I need the locking pawl for a glass lifter's tilt axis, 150 a year.

Datum: its pivot, x away from the glass, y up.
- It swings on a greased 22 mm stud, in a bronze bush 27 mm outside and 12 mm long.
- It drops into notches in a 12 mm plate with a round rim of 62 mm radius, centred at (−32.5, −110). A notch is 14.8 mm wide and 10 mm deep, 88 mm from your pivot, 15.5° from straight down toward +x. Its flanks are arcs about your pivot.
- To open, a cam turning about (9.5, 38), of 10.5 mm radius, pushes toward −x with a finger, whose face rests at (13.4, 51.9). Swing: 8.5°. At rest the cam's heel stands 20.2 mm from your pivot, at 45° between +x and +y, and needs a round hub there to keep the cam from turning the wrong way.
- A spring, 8 mm outside, pushes the pawl shut from x = −27.5 at y = 40. It needs 22 mm of length. A stop edge stands at (−27.5, 70).

The notch pushes with 20 kN toward the pivot, and double in proof loading.

The tooth must enter the rim from outside, so the pawl's body has to pass beside the line of force, and that sets the steel. Its neck is 21 × 12 mm, with its middle about 16 mm off the line: 325 N·m over 882 mm³, plus 79 MPa direct, is about 450 MPa. S355 would yield; 450 HB wear steel also stands the proof load.

It is laser-cut from 12 mm plate, as thick as its partner. The bore is cut undersize and then bored to 27 H7, so that the bush can be pressed in, and the spring's pocket is milled. The tooth is 14 mm wide, with flanks curved about the pivot so the load cannot lift it, and 3 mm radii at its tip to find the notch. An 8.5° swing at 88 mm moves it 13 mm, clear of the 10 mm notch.

A 20 mm radius round the 27 mm bore leaves 6.5 mm of wall, and 0.2 mm to the cam's heel. The tail passes behind the cam with 1.5 mm to spare, then reaches over it with a 4 mm nose. A pocket 8.5 mm wide and 11.5 mm deep gives the spring its length.

CAD program (CadQuery, mm):

```python
"""Pawl. The tooth lies below the pivot; the tail reaches up behind the cam, and its nose lies against the cam's finger."""

import math
import cadquery as cq

CHEEK_T = 12
MAST = 55
MAST_BACK = 5
MAST_U = MAST_BACK + MAST / 2
PAWL_V, PAWL_LEAN, PAWL_REACH, PAWL_LIFT = 110, 15.5, 88, 8.5
TOOTH_W = 14
TOOTH_H = 10
TOOTH_R = 3
PAWL_BACK = 24
PAWL_HUB_R = 20
PAWL_TAIL, PAWL_SPRING_V, SPRING_POCKET = 72, 40, (8.5, 11.5)
PAWL_BORE = 27
PAWL_LEVER_V = 148
PAWL_LEVER_U = 42
TILT_CAM_R = 10.5
NOSE_R = 4
NOSE_V = 15
LEVER_PIVOT = cq.Vector(PAWL_LEVER_U - MAST_U, PAWL_LEVER_V - PAWL_V)  # from the pawl's pivot
NOSE = LEVER_PIVOT + cq.Vector(0, NOSE_V)
SPRING_LUG_TOP = 70
TAIL_FACE = SPRING_LUG_TOP * math.sin(math.radians(PAWL_LIFT)) - MAST / 2 * math.cos(math.radians(PAWL_LIFT))
TAIL_FRONT = NOSE.x - TILT_CAM_R - 1.5


def tooth(play=0):
    """The pawl's tooth about the pawl's pivot. Its flanks are arcs about that pivot, so the load cannot lift it."""
    window = (
        cq.Workplane("XY")
        .box(TOOTH_H + PAWL_BACK, 2 * PAWL_REACH, CHEEK_T, centered=False)
        .translate((-TOOTH_H, -2 * PAWL_REACH, 0))
    )
    return (
        cq.Workplane("XY")
        .circle(PAWL_REACH + TOOTH_W / 2 + play)
        .circle(PAWL_REACH - TOOTH_W / 2 - play)
        .extrude(CHEEK_T)
        .intersect(window)
        .edges("|Z")
        .edges("<X")
        .fillet(TOOTH_R)
        .rotate((0, 0, 0), (0, 0, 1), PAWL_LEAN)
    )


hub = cq.Workplane("XY").circle(PAWL_HUB_R).extrude(CHEEK_T)

arm = (
    cq.Workplane("XY")
    .polyline([
        (-16, 0), (-6, -55), (3, -74), (3, -PAWL_REACH), (PAWL_BACK, -PAWL_REACH),
        (PAWL_BACK, -2 * PAWL_HUB_R), (PAWL_HUB_R - 1, 0),
    ])
    .close()
    .extrude(CHEEK_T)
    .rotate((0, 0, 0), (0, 0, 1), PAWL_LEAN)
)

tail = (
    cq.Workplane("XY")
    .moveTo(TAIL_FACE, 0)
    .lineTo(TAIL_FRONT, 0)
    .lineTo(TAIL_FRONT, NOSE.y - NOSE_R - 3)
    .tangentArcPoint((3, 3))
    .lineTo(NOSE.x, NOSE.y - NOSE_R)
    .lineTo(NOSE.x + NOSE_R * math.cos(math.radians(45)), NOSE.y + NOSE_R * math.sin(math.radians(45)))
    .lineTo(TAIL_FRONT - 3, PAWL_TAIL)
    .lineTo(TAIL_FACE, PAWL_TAIL)
    .close()
    .extrude(CHEEK_T)
)

nose = cq.Workplane("XY").center(NOSE.x, NOSE.y).circle(NOSE_R).extrude(CHEEK_T)

bore = cq.Workplane("XY").circle(PAWL_BORE / 2).extrude(CHEEK_T)

spring_pocket = (
    cq.Workplane("YZ", origin=(TAIL_FACE, PAWL_SPRING_V, CHEEK_T / 2))
    .circle(SPRING_POCKET[0] / 2)
    .extrude(SPRING_POCKET[1])
)

result = hub.union(arm).union(tail).union(nose).union(tooth()).cut(bore).cut(spring_pocket)
```
